Please design the driven wheel for a tracked pool robot: 100 mm across, 37 rpm, 2.3 N m and 4.7 in a jam, submerged in gritty, chlorinated water. We need 60,000 a year.

Axial positions run outward from the track's inner edge. The wheel turns on an HDPE bush, 26.4 mm across at 1 mm and 27 at its flange, whose face is at 23.7. Ribs on the chassis' post stop the wheel inward: they end at 0.6 under the hub, and slope to -13 at a radius of 33 mm and beyond. A 12-tooth pinion, module 1.5, 20°, shift +0.3, stands 30 mm from the axle at -12.4 to -4.4, inside a shroud with a 45.9 mm inner radius that ends at -1. The pinion is 21.9 mm over its tips and must come out with the wheel in place.

The track's band is 2.7 mm thick and has teeth 4.5 mm high and 4 wide at the foot, at a pitch of 9.77 mm. A 4 mm notch between their rows, centred at 25, should guide it.

A centre distance of 30 mm with 12 teeth calls for an internal ring of 52. I put it inside the wheel's own drum, which reaches inward into the shroud. The wheel is then one acetal moulding that needs no separate gear and runs wet on HDPE.

Outside, 33 ribs of 2.8 mm match the track's pitch: 2π × 51.35/33 is 9.78 mm. They stand on a drum of 43.7 mm radius, which leaves 6.3 mm for the 4.5 mm teeth. A 3 mm rim at the outer face runs in the notch with 0.5 mm each side.

A jam puts 4.7/0.039 = 120 N on a ring tooth, so the gaps end in full rounds. The disc is dished and has four curved slots. A hole about 25.4 mm wide at its narrowest lets the pinion pass. It tapers by 3.5° where the mould halves shut on each other.

The part in CadQuery (millimetres):

```python
"""Rear wheel."""

import math
import cadquery as cq

DRAFT = 0.6  # degrees, on ribs, bosses and bores
COVE = 1.2
ROOT_R = 0.7
SHUT_OFF = 3.5  # degrees, on edges at which the halves of a mould shut on each other
WHEEL_R, WHEEL_W, WHEEL_RIBS, RIB_W = 50, 26.5, 33, 2.8
TRACK_Y = 147
BUSH_D = 27
SLOT_R0, SLOT_R1, SLOT_ARC, ACCESS_D = 27, 32.5, 44, 26
MODULE = 1.5
BACKLASH = 0.15
GEAR_Y = 136
PINION_TEETH = 12
REAR_RING = 52
PINION_SHIFT = 0.3
PINION_ARM = MODULE * (REAR_RING - PINION_TEETH) / 2


def tan(degrees):
    return math.tan(math.radians(degrees))


def polar(r, degrees):
    return r * math.cos(math.radians(degrees)), r * math.sin(math.radians(degrees))


def turned(profile, angle=360):
    """A section (r, z) revolved about z."""
    return cq.Workplane("XZ").polyline(profile).close().revolve(angle, (0, 0, 0), (0, 1, 0))


def circle_at(r, z):
    """Picks the circular edge of radius r about the axis at height z."""
    return lambda e: e.geomType() == "CIRCLE" and abs(e.radius() - r) < 0.01 and abs(e.Center().z - z) < 0.01


def gear_outline(teeth, root, tip, z, shift=0.0, thicker=0.0):
    """The gaps of a ring gear with involute teeth of 20 degrees, the first on +x, each ending in a full round beyond tip."""
    pitch = MODULE * teeth / 2
    base, involute = pitch * math.cos(math.radians(20)), lambda a: math.tan(a) - a
    at_pitch = (MODULE * (math.pi / 2 + 2 * shift * tan(20)) + thicker) / (2 * pitch) + involute(math.radians(20))

    def spot(r, side, k):
        half = math.degrees(at_pitch - involute(math.acos(min(base / r, 1))))
        return cq.Vector(*polar(r, 360 * k / teeth + side * half), z)

    radii, edges = (root, (root + tip) / 2, tip), []
    for k in range(teeth):
        flank = cq.Edge.makeThreePointArc(*(spot(r, -1, k) for r in radii))
        edges += [
            flank,
            cq.Edge.makeTangentArc(spot(tip, -1, k), flank.tangentAt(1), spot(tip, 1, k)),
            cq.Edge.makeThreePointArc(*(spot(r, 1, k) for r in radii[::-1])),
            cq.Edge.makeLine(spot(root, 1, k), spot(root, -1, (k + 1) % teeth)),
        ]
    return cq.Wire.assembleEdges(edges)


def wheel(ring_teeth, shift, tip, drum):
    """A dished disc with ribs for the track's teeth, and a ring gear inside its drum."""
    face, web, start = WHEEL_W, WHEEL_W - 3, GEAR_Y - 1 - TRACK_Y
    pitch, depth = MODULE * ring_teeth / 2, web - start
    root, bore, loss = pitch + MODULE * (1.3 + shift), BUSH_D / 2 + 0.2, depth * tan(DRAFT)

    # disc, hub and drum
    body = turned([
        (bore - 0.3, 1), (bore + 2.2, 1), (bore + 2.4, web - 2.5), (25.5, web - 2.5), (33.6, web),
        (tip - 0.1 - loss, web), (tip - 0.1, start), (drum - loss, start), (drum, web),
        (WHEEL_R + 2, web), (WHEEL_R + 2, face), (33.6, face), (25.5, web), (bore, web),
    ])
    body = body.edges().filter(circle_at(bore + 2.4, web - 2.5)).fillet(COVE)

    # ribs
    rib_h = web + 0.5 - 2
    rib_l, narrowing = WHEEL_R + 2 - drum, 2 * rib_h * tan(DRAFT)
    rib = (
        cq.Workplane("XY", origin=((drum + WHEEL_R) / 2, 0, web + 0.5))
        .rect(rib_l, RIB_W)
        .workplane(offset=-rib_h)
        .rect(rib_l - narrowing, RIB_W - narrowing)
        .loft(ruled=True)
        .val()
    )
    ribs = cq.Workplane("XY").polarArray(0, 0, 360, WHEEL_RIBS).eachpoint(lambda loc: rib.moved(loc))
    body = body.union(ribs)

    # inside corners where the ribs, the drum and the disc meet
    def inside_corner(edge):
        at = edge.Center()
        r = math.hypot(at.x, at.y)
        return drum - 0.5 < r < WHEEL_R + 1.5 and (abs(at.z - web) < 0.01 or (1.9 < at.z < web and r < drum + 0.3))

    body = body.edges().filter(inside_corner).fillet(ROOT_R)

    # outer limit of the tread
    limit = turned([
        (0, start - 1), (WHEEL_R - 0.05 - loss, start - 1), (WHEEL_R - 0.05, web - 0.8), (WHEEL_R, web + 0.6),
        (WHEEL_R, face), (33.6, face), (33.6, face + 1), (0, face + 1),
    ])
    limit = limit.edges().filter(circle_at(WHEEL_R, face)).fillet(0.6)
    body = body.intersect(limit)

    # ring gear
    gaps = cq.Solid.makeLoft(
        [
            gear_outline(ring_teeth, tip - 0.6, root, start - 0.1, shift, BACKLASH + 0.25),
            gear_outline(ring_teeth, tip - 0.6 - loss, root - 0.6, web, shift, BACKLASH + 0.25 - 2.2 * loss),
        ],
        True,
    )
    core = cq.Workplane("XY", origin=(0, 0, start - 2)).circle(tip - 1).extrude(depth + 4)
    body = body.cut(cq.Workplane(obj=gaps).cut(core))

    # slots
    for angle in (55, 135, 225, 305):
        arc = SLOT_ARC - 14 if abs(angle - 180) > 90 else SLOT_ARC
        slot = turned([(SLOT_R0, web - 4), (SLOT_R1, web - 4), (SLOT_R1 + 0.1, face + 1), (SLOT_R0 - 0.1, face + 1)], arc)
        body = body.cut(slot.rotate((0, 0, 0), (0, 0, 1), angle - arc / 2))

    # access hole
    access_r, access_h = ACCESS_D / 2 + 0.1, face + 1 - (web - 3)
    access = cq.Solid.makeCone(
        access_r, access_r - access_h * tan(SHUT_OFF), access_h, cq.Vector(PINION_ARM, 0, face + 1), cq.Vector(0, 0, -1)
    )
    return body.cut(cq.Workplane(obj=access))


result = wheel(REAR_RING, PINION_SHIFT, 38.3, 43.7)
```
